- Two of these, one on each handle of a crimper, close on a flat cable and score its jacket, which is then pulled off by hand.
- Datum: the M2.5 screw in the handle's wall. With the tool shut, the cable slot's centreline runs 7.14 mm to one side of it.
- The edges must then stand 1.3 mm apart, adjustable by at least 0.3 mm each.
- A 2 mm peg, 0.6 mm high, stands 5.6 mm from the screw, parallel to the slot and toward the tail on both handles. The handles face each other across the slot, and one blade must fit both.
- Room between the handle's wall and the cover plate: 0.85 mm.
- Cable: 2.3 × 8.9 mm, in a slot closed 8.8 mm nose-side of the screw.
- Replaceable without dismantling the head.
- 100,000 a year.

With 0.85 mm of room, the blade is a flat blank: 0.61 mm O1 tool steel, hardened, bevelled and oiled. It is 17.2 mm long, which brings it within 0.3 mm of the slot's closed end.

The edge lies 6.49 mm from the screw, which leaves 0.65 mm to the centreline and so 1.3 mm between the blades. One bevel at 25° leaves a 0.05 mm land, with the edge next to the handle's wall.

Setting works through slanted slots. The screw's slot leans 20° from the edge, so sliding the blade 1 mm moves the edge by sin 20° = 0.34 mm, a fine adjustment from a coarse movement. The peg runs in a parallel slot and keeps the blade square.

There is a peg slot at each end, so the blade can be turned end for end for the other handle. Both are open-ended: with the screw out, the blade slides off its peg and out from under the cover.

The model, in CadQuery:

```python
"""Stripping blade."""

import cadquery as cq
from math import cos, dist, radians, sin

SIDE = 22.3
PIVOT_Y = 22.3
PIVOTS = [(SIDE, PIVOT_Y), (-SIDE, PIVOT_Y)]
PLAY = 0.1
THREAD_CLEAR = 2.7
CORNER = 0.4
SKEW = 1
BLADE, BLADE_SCREW = 0.61, (7.8, -15.4)
PEG = 2
PEG_OFFSET = 5.6
SET, SET_ANGLE = 1, 20  # each blade slides this far either way on slanted slots, which sets its edge
LAND = 0.05
STRIP_GAP = 1.3
STRIP_BEVEL = (LAND, 25)


def turned(point, angle, about=(0, 0)):
    x, y, a = point[0] - about[0], point[1] - about[1], radians(angle)
    return about[0] + x * cos(a) - y * sin(a), about[1] + x * sin(a) + y * cos(a)


def setting_slot(width, y, down=SET, up=SET):
    dx, dy = turned((0, 1), SET_ANGLE)
    return width, (-dx * down, y - dy * down), (dx * up, y + dy * up)


STRIP_EDGE = STRIP_GAP / 2 - turned(BLADE_SCREW, -SKEW, PIVOTS[0])[0]
STRIPPING_BLADE = [(STRIP_EDGE, -8.6), (4.4, -8.6), (4.4, 8.6), (STRIP_EDGE, 8.6)]

STRIPPER_SLOTS = [
    setting_slot(THREAD_CLEAR, 0),
    setting_slot(PEG + PLAY, -PEG_OFFSET, down=3.7),
    setting_slot(PEG + PLAY, PEG_OFFSET, up=3.7),
]  # fits either handle

blade = (
    cq.Workplane("XY")
    .polyline(STRIPPING_BLADE)
    .close()
    .extrude(BLADE)
    .edges("|Z and <X")
    .fillet(CORNER)
    .edges("|Z and >X")
    .fillet(1)
)

for width, start, end in STRIPPER_SLOTS:
    middle = ((start[0] + end[0]) / 2, (start[1] + end[1]) / 2)
    slot = (
        cq.Workplane("XY")
        .center(*middle)
        .slot2D(dist(start, end) + width, width, 90 + SET_ANGLE)
        .extrude(BLADE)
    )
    blade = blade.cut(slot)

(edge, end), (z, angle) = STRIPPING_BLADE[0], STRIP_BEVEL
run, rise = turned((3, 0), angle)
bevel = (
    cq.Workplane("XZ", origin=(0, end, 0))
    .polyline([(edge, z), (edge + run, z + rise), (edge, z + rise)])
    .close()
    .extrude(-20)
)

result = blade.cut(bevel)
```
